Behind eight mains outlets at 42.5 mm pitch, one insulating piece holds all live and earth rails. Depths are from the strip's front. The metal channel is 41.0 mm high, its back wall 42.7 mm deep; ledges end 26.9 mm deep. Two live bars, 344 × 5 × 0.91 mm, run 6.7 mm above and below centre. Their 16 contacts, 0.46 mm thick, back onto a plane 39.7 mm deep, rivet heads 0.96 mm behind it; a plug loads each with 27 N. Seen from the front, its pins meet them 6.7 mm left of each outlet's centre on the upper bar and 6.7 mm right on the lower. An earth rail lies on the centre line, back face 22.2 mm deep, with 2.8 mm rivet heads at the outlets' centres. Its clips' arms, backs 21.3 mm deep, run out flat for 16.3 mm from those centres at 45°, up to the right and down to the left, and must not be pushed back. Socket blocks have 5.2 mm bosses ending 29.3 mm deep for 2.5 mm screws, at −151.75, −66.75 and 60.75 mm along from the row's middle, positive to the right (13.4 mm below centre) and −103.25, 24.25 and 151.75 mm (13.4 mm above). 20,000 a year.

Live metal rests directly on this piece, so it is PC V0, moulded as one tub 347.8 × 40 mm.

- **Floor:** 1.6 mm thick, 0.2 mm from the back wall; it separates the bars from earthed metal.
- **Walls:** three, 1.4 mm thick, run the whole length. They part line, neutral and channel, and reach forward to 27.3 mm, just behind the ledges.
- **Saddles:** slots 5.4 mm wide with flared mouths lead the bars in.
- **Seats:** ribs 1.2 mm high carry the contacts and leave room for the rivet heads.
- **Pilots:** crossed ribs end 0.2 mm behind the earth rail. A 3.8 mm hole in each finds a rivet head and so places the rail.
- **Posts:** they stop the earth arms after 1 mm.
- **Towers:** six, with 5.4 mm sockets that centre the blocks' bosses. The screws enter from the back, heads sunk in the towers.

Ribs instead of solid blocks keep the walls even.

CAD program (FreeCAD, mm):

```python
"""Carrier: x runs to the right from the row's middle, seen from the front, y upward from the centre line,
and z toward the front from the floor's inner face, which lies 40.9 mm deep."""

import FreeCAD as App
import Part
from FreeCAD import Vector
from math import cos, radians, sin, tan

SIZE = 44.4
BODY_L = 432
REAR_WALL = 1.7  # the channel's wall, behind its ledges and at the back
PORT_DEPTH = 24
PORT_W = 5.8
LEDGE = PORT_DEPTH - PORT_W / 2
BACK_INSIDE = SIZE - 2 * REAR_WALL
BACK_WALL = SIZE - REAR_WALL
DRAFT = 0.5
WALL = 1.6
PLAY = 0.2
CAP_T = 4
CAP_L = 15
WIDE_BLANK = 11
HOLDER_L = 44
PITCH, OUTLETS, SKEW = 42.5, 8, 45
WELL_DEPTH = 17.5
PIN_PITCH = 19
PIN_AT = PIN_PITCH / 2 * cos(radians(SKEW))
CUP_BACK = WELL_DEPTH + WALL
BOSS_AT = (3, 13.4)
BOSS_END = 29.3
SEAT_H = 1.4
CLIP_T = 0.76
JAW_T = 0.46
JAW_W = 9
BAR_T, BAR_W, BAR_PLAY = 0.91, 5, 0.2
TAIL = 2
BAR_L = OUTLETS * PITCH + 2 * TAIL
CLIP_Z = CUP_BACK + SEAT_H
EARTH_Z = CLIP_Z + CLIP_T
RIB, END_GAP, JAW_SEAT = 1.4, 0.5, 1.2
CARRIER_L, CARRIER_H = BAR_L + 2 * (END_GAP + RIB), BACK_INSIDE - 1
CARRIER_FLOOR, CARRIER_RIM = BACK_WALL - PLAY - WALL, LEDGE + PORT_W + 2 * PLAY  # depths from the front
POST_AT, POST_W, POST_GAP, PILOT_W, PILOT_HOLE = 16.4, 4, 1, 7.4, 3.8
SADDLE_AT, SADDLE_H, SADDLE_FLARE = 14.5, 7, 1.6
TOWER_D, TOWER_BORE, TOWER_HOLE = 7.7, 5.4, 2.9
END = BODY_L / 2 + CAP_T
HOLDER_X = -END + CAP_L + WIDE_BLANK + HOLDER_L / 2
ROW_START = HOLDER_X + HOLDER_L / 2
ROW_END = ROW_START + OUTLETS * PITCH
ROW_X = (ROW_START + ROW_END) / 2
WELLS = [ROW_START + (i + 0.5) * PITCH for i in range(OUTLETS)]
DOUBLE_X, TRIPLE_XS = ROW_START + PITCH, (WELLS[3], WELLS[6])


def bosses(outlets):
    """Two screw bosses at opposite corners of a block, with y downward."""
    return [(side * ((outlets - 1) * PITCH / 2 + BOSS_AT[0]), -side * BOSS_AT[1]) for side in (-1, 1)]


SCREWS = [(middle + x, drop) for middle, outlets in ((DOUBLE_X, 2), *((x, 3) for x in TRIPLE_XS)) for x, drop in bosses(outlets)]

wells, towers = [(x - ROW_X, 0) for x in WELLS], [(x - ROW_X, -drop) for x, drop in SCREWS]
rim, slot = CARRIER_FLOOR - CARRIER_RIM, BAR_W + 2 * BAR_PLAY


def around_wells(dx, dy):
    """Two points on opposite sides of every well."""
    return [(x + side * dx, y + side * dy) for x, y in wells for side in (1, -1)]


def ribs(points, length, width, height):
    """Upright blocks centred on the points, from z = 0 up to the height, narrowing by the draft."""
    inset = height * tan(radians(DRAFT))
    x, y = length / 2, width / 2
    rib = Part.makeWedge(-x, 0, -y, inset - y, inset - x, x, height, y, y - inset, x - inset)
    rib.rotate(Vector(0, 0, 0), Vector(1, 0, 0), 90)
    return [rib.translated(Vector(px, py, 0)) for px, py in points]


def cones(diameter, depth, z=0, direction=1):
    """Cones at the towers, from z up or down by the depth, narrowing by the draft."""
    end_radius = diameter / 2 - depth * tan(radians(DRAFT))
    return [Part.makeCone(diameter / 2, end_radius, depth, Vector(x, y, z), Vector(0, 0, direction)) for x, y in towers]


carrier = Part.makeBox(CARRIER_L, CARRIER_H, WALL, Vector(-CARRIER_L / 2, -CARRIER_H / 2, -WALL))
# end walls close the tub round the bars' tails
end_x = (CARRIER_L - RIB) / 2
end_walls = ribs([(-end_x, 0), (end_x, 0)], RIB, CARRIER_H - RIB, SADDLE_H)
# saddles, whose flared slots lead the bus bars in
saddles = ribs(around_wells(-SADDLE_AT, (CARRIER_H - RIB) / 4), RIB, (CARRIER_H - RIB) / 2, SADDLE_H)
carrier = carrier.multiFuse(end_walls + saddles)

half, floor = slot / 2, JAW_SEAT + JAW_T
profile = [(-half, floor), (half, floor), (half + SADDLE_FLARE, SADDLE_H), (-half - SADDLE_FLARE, SADDLE_H), (-half, floor)]
outline = Part.makePolygon([Vector(-BAR_L / 2, y, z) for y, z in profile])
bar_slot = Part.Face(outline).extrude(Vector(BAR_L, 0, 0))
carrier = carrier.cut(bar_slot.translated(Vector(0, -PIN_AT, 0))).cut(bar_slot.translated(Vector(0, PIN_AT, 0)))
carrier = carrier.removeSplitter()

post_h = CARRIER_FLOOR - EARTH_Z - POST_GAP
pilot_h = CARRIER_FLOOR - EARTH_Z - BAR_T - BAR_PLAY
posts = around_wells(POST_AT * cos(radians(SKEW)), POST_AT * sin(radians(SKEW)))
# walls part line, neutral and channel, and end just behind the channel's ledges
walls = ribs([(0, side * (CARRIER_H - RIB) / 2) for side in (-1, 0, 1)], CARRIER_L, RIB, rim)
# seats of the jaws
seats = [
    Part.makeBox(JAW_W - 2, RIB, JAW_SEAT, Vector(x - (JAW_W - 2) / 2, y - RIB / 2, 0))
    for x, y in around_wells(-PIN_AT, PIN_PITCH / 2 * sin(radians(SKEW)))
]
# crossed posts stop the earth arms
crosses = ribs(posts, POST_W, RIB, post_h) + ribs(posts, RIB, POST_W, post_h)
# pilots carry the earth rail, and find it by its rivets' heads
pilots = ribs(wells, PILOT_W, RIB + 0.2, pilot_h) + ribs(wells, RIB + 0.2, PILOT_W, pilot_h)
for group in (walls, seats, crosses, pilots):
    carrier = carrier.multiFuse(group)
carrier = carrier.removeSplitter()

pilot_z = CARRIER_FLOOR - EARTH_Z - BAR_T - JAW_SEAT
pilot_holes = [Part.makeCylinder(PILOT_HOLE / 2, JAW_SEAT, Vector(x, y, pilot_z)) for x, y in wells]
carrier = carrier.cut(pilot_holes)

# screw towers, which take the blocks' bosses as spigots
carrier = carrier.multiFuse(cones(TOWER_D, rim))
carrier = carrier.cut(cones(TOWER_BORE, rim - (CARRIER_FLOOR - BOSS_END), rim, -1))
carrier = carrier.cut(cones(TOWER_BORE, CARRIER_FLOOR - BOSS_END, -WALL))
carrier = carrier.cut([Part.makeCylinder(TOWER_HOLE / 2, rim, Vector(x, y, 0)) for x, y in towers])

result = carrier.removeSplitter()
Part.show(result)
```
